We need the tube that holds the plasma in a remote radical source. It is the surface that wears, and customers replace it by pushing it out lengthwise.

- Inside: plasma of O2, N2, H2, Ar, NF3 or CF4 at 0.3 to 2.7 mbar. 2.45 GHz power, up to 300 W, must pass through the wall.
- Outside: dry cooling air at up to 2 bar gauge, in a jacket of 27 mm bore. The air gap must be 0.7 to 0.9 mm.
- Ends: it floats between two metal shoulders 240 mm apart, in sockets of 25.8 mm bore.
- Seals: one O-ring, 25 x 2.5 mm, at each end, in a room 29.2 mm across that lies 8.5 to 11.9 mm from the shoulder. Squeeze 20 to 28%. The rings are pushed on over the tube's ends.
- Temperature: up to 230 K above assembly, while the metal round it may stay cold.
- Volume: 150 a year for new units.

Fluorine radicals from NF3 and CF4 etch quartz, so I choose alumina, which also lets microwaves through. A plain tube suits extrusion. It is then fired oversize and diamond ground outside, because the O-rings seal there.

An outside diameter of 25.4 mm meets both limits. The air gap is (27 - 25.4) / 2 = 0.8 mm. The seal room is (29.2 - 25.4) / 2 = 1.9 mm deep, which squeezes a 2.5 mm ring by 24%.

The length is 239 mm, 1 mm less than the space between shoulders. Heated by 230 K, the tube grows 239 x 8e-6 x 230 = 0.44 mm, so it still has play and isn't loaded endways.

With 2 bar of air outside and vacuum inside, the 2 mm wall sees 0.3 x 25.4 / (2 x 2) = 1.9 MPa of compression, very little for alumina.

Both ends taper to 24.4 mm over 1.5 mm. A 25 mm ring starts over that without being cut, and the tube can go in either way round.

The part in build123d (millimetres):

```python
"""Discharge tube."""

from build123d import *

COLLAR_L = 13.5
NOSE_L = 5
TUBE_SOCKET = 8.5
CAVITY_L = 114
CHOKE_T = 11
FLANGE_T = 24
COLLAR_FACE = FLANGE_T + COLLAR_L
TUBE_D = 25.4
TUBE_WALL = 2
END_PLAY = 1
TUBE_L = CAVITY_L + 2 * (2 * CHOKE_T + COLLAR_FACE - NOSE_L + TUBE_SOCKET) - END_PLAY
LEAD_IN, LEAD_IN_L = 0.5, 1.5  # on every tube end, for its seal


def tapered_side(r, length):
    return [(r - LEAD_IN, 0), (r, LEAD_IN_L), (r, length - LEAD_IN_L), (r - LEAD_IN, length)]


outside = TUBE_D
wall = TUBE_WALL
length = TUBE_L

r = outside / 2
with BuildPart() as tube:
    with BuildSketch(Plane.XZ):
        Polygon((r - wall, 0), *tapered_side(r, length), (r - wall, length), align=None)
    revolve(axis=Axis.Z)

result = tube.part
```
